Holds a 20 kV conductor inside earthed metal, with vacuum round its front and air behind. Datum: the vacuum tip.

- Tip: a metal cap, 8 across, is brazed on; its 3.4 spigot enters by 0.9.
- Conductor: 2.4 across to 30, where it needs a seat, then 2.0 to 41.1. Its last 8 stands free for a plug.
- Plug: a 7.24 nose enters from the air end and stops at 33.1.
- Earthed sleeve: mouth at 28, bore 12.6 to 31, then 12.1 to 62.6. The insulator rests on that step and is brazed there, with a filler ring 1.2 high on the mouth.
- Earthed shell: 11.5 bore from 84.1. The insulator ends at 93.1.
- Surface path at least 30 in vacuum and 50 in air.
- 60 N sideways at the air end.
- Must pass an 18 mm hole.
- 800 a year.

Alumina stands the voltage, the braze and the vacuum. It is pressed isostatically, turned green and fired, with no mould of its own. Firing strays about 1%, so tip, land and shank are ground.

Without ribs the vacuum side has about 28 of surface. Four ribs, 14 across, make it about 39. The grooves have rounded roots.

A 12.5 land stands on the sleeve's step, and a 12.0 band further back lines up the 11.4 shank. The 3.5 bore ends in a seat at 30, and a 2.1 guide leads on to the well.

The 7.5 well is 60 deep, which gives 63 of path in air, and a funnel leads the nose in. Unsupported, the side load makes 60 × 60 / 118 = 30 MPa at its floor.

A live metal film in the bore and an earthed one on the shank keep voltage off the air round rod and shank. At least 4.2 of ceramic separates the films.

The model, in OpenSCAD:

```openscad
/*
Insulator. Origin: the tip. As fired, the tip, the land and the shank carry stock for grinding.

Two metal films leave the voltage to the ceramic alone and keep it off the air gaps: a live one runs from the cap's
braze down the bore to the well's floor, an earthed one from the sleeve's braze along the whole shank.
*/

$fn = 96;

FLANGE_T = 17.5;
INSULATOR_REACH = 42.6;
SLEEVE_REACH = 14.6;
SHELL_REACH = 46;  // behind the flange's back
CERAMIC_PLAY = 0.1;  // on the diameter; metallising and nickel take 0.04 of it
SHELL_BORE = 11.5;  // takes the plug's earth fingers, and backs the insulator's end against side loads
FINGER_DEPTH = 13;  // from the shell's open air end to the insulator; earth makes before the contact
WELL_D = 7.5;  // takes the plug's nose, which the bayonet presses onto its floor
WELL_DEPTH = 60;  // gives a flashover path of 63 from pin to shell
FUNNEL_D = 10.5;  // leads the nose in
FUNNEL_ANGLE = 60;
CONTACT_D = 2;
SLEEVE_END_BORE = 12.6;
SLEEVE_BORE = 12.1;  // leaves a ledge for the insulator to stand on
BRAZE_LAP = 3;  // from the mouth to the ledge
TIP_D = 10;
TIP_L = 1;
RIBS = 4;
RIB_D = 14;
RIB_W = 3;
RIB_PITCH = 6;
RIB_EDGE_R = 0.5;
ROOT_D = 10;  // between the ribs
ROOT_R = 0.8;
SHOULDER_R = 0.3;  // where the shank meets the land
PILOT_START = 58;  // from the tip; this band lines the shank up in the sleeve
PILOT_L = 3;
PILOT_RAMP = 0.25;
INSULATOR_BORE = 3.5;  // open to the air, and too wide to draw filler
BORE_DEPTH = 30;  // the conductor's shoulder stands on its floor, and a close bore leads on to the well
INSULATOR_CHAMFER = 0.3;
EDGE_BREAK = 0.1;
LAND_D = SLEEVE_END_BORE - CERAMIC_PLAY;
LAND_START = TIP_L + RIBS * RIB_PITCH;
LAND_END = INSULATOR_REACH - SLEEVE_REACH + BRAZE_LAP;
PILOT_D = SLEEVE_BORE - CERAMIC_PLAY;
SHANK_D = SHELL_BORE - CERAMIC_PLAY;
GUIDE_BORE = CONTACT_D + CERAMIC_PLAY;
INSULATOR_L = INSULATOR_REACH + FLANGE_T + SHELL_REACH - FINGER_DEPTH;

stock = 0;

// A quarter circle about [x, z], from angle a to angle b.
function arc(x, z, r, a, b) =
    let (steps = $fn / 8)
    [for (i = [0 : steps])
        let (t = a + (b - a) * i / steps)
        [x + r * cos(t), z + r * sin(t)]];

// One rib and the root below it, from the rib's upper face at z.
function rib(z) = concat(
    arc(RIB_D / 2 - RIB_EDGE_R, z - RIB_EDGE_R, RIB_EDGE_R, 90, 0),
    arc(RIB_D / 2 - RIB_EDGE_R, z - RIB_W + RIB_EDGE_R, RIB_EDGE_R, 0, -90),
    arc(ROOT_D / 2 + ROOT_R, z - RIB_W - ROOT_R, ROOT_R, 90, 180),
    arc(ROOT_D / 2 + ROOT_R, z - RIB_PITCH + ROOT_R, ROOT_R, 180, 270)
);

land_r = LAND_D / 2 + stock;
land_bottom = -LAND_END - stock;
shank_r = SHANK_D / 2 + stock;
pilot_r = PILOT_D / 2 + stock;
pilot_bottom = -PILOT_START - PILOT_L;
well_floor = WELL_DEPTH - INSULATOR_L;
funnel_depth = (FUNNEL_D - WELL_D) / 2 / tan(FUNNEL_ANGLE / 2);

// From the tip down to the well's mouth.
outside = concat(
    [[TIP_D / 2, stock], [TIP_D / 2, -TIP_L]],
    [for (k = [0 : RIBS - 1]) each rib(-TIP_L - k * RIB_PITCH)],
    [
        [land_r - INSULATOR_CHAMFER, -LAND_START],
        [land_r, -LAND_START - INSULATOR_CHAMFER],
        [land_r, land_bottom + EDGE_BREAK],
        [land_r - EDGE_BREAK, land_bottom]
    ],
    arc(shank_r + SHOULDER_R, land_bottom - SHOULDER_R, SHOULDER_R, 90, 180),
    [
        [shank_r, -PILOT_START],
        [pilot_r - PILOT_RAMP, -PILOT_START],
        [pilot_r, -PILOT_START - PILOT_RAMP],
        [pilot_r, pilot_bottom + PILOT_RAMP],
        [pilot_r - PILOT_RAMP, pilot_bottom],
        [shank_r, pilot_bottom],
        [shank_r, -INSULATOR_L + EDGE_BREAK],
        [shank_r - EDGE_BREAK, -INSULATOR_L]
    ]
);

// From the well's mouth back up to the tip.
inside = concat(
    [[FUNNEL_D / 2, -INSULATOR_L], [WELL_D / 2, -INSULATOR_L + funnel_depth]],
    arc(WELL_D / 2 - ROOT_R, well_floor - ROOT_R, ROOT_R, 0, 90),
    [[GUIDE_BORE / 2, well_floor], [GUIDE_BORE / 2, -BORE_DEPTH]],
    arc(INSULATOR_BORE / 2 - SHOULDER_R, -BORE_DEPTH + SHOULDER_R, SHOULDER_R, 270, 360),
    [[INSULATOR_BORE / 2, stock]]
);

module insulator() {
    rotate_extrude()
        polygon(concat(outside, inside));
}

insulator();
```
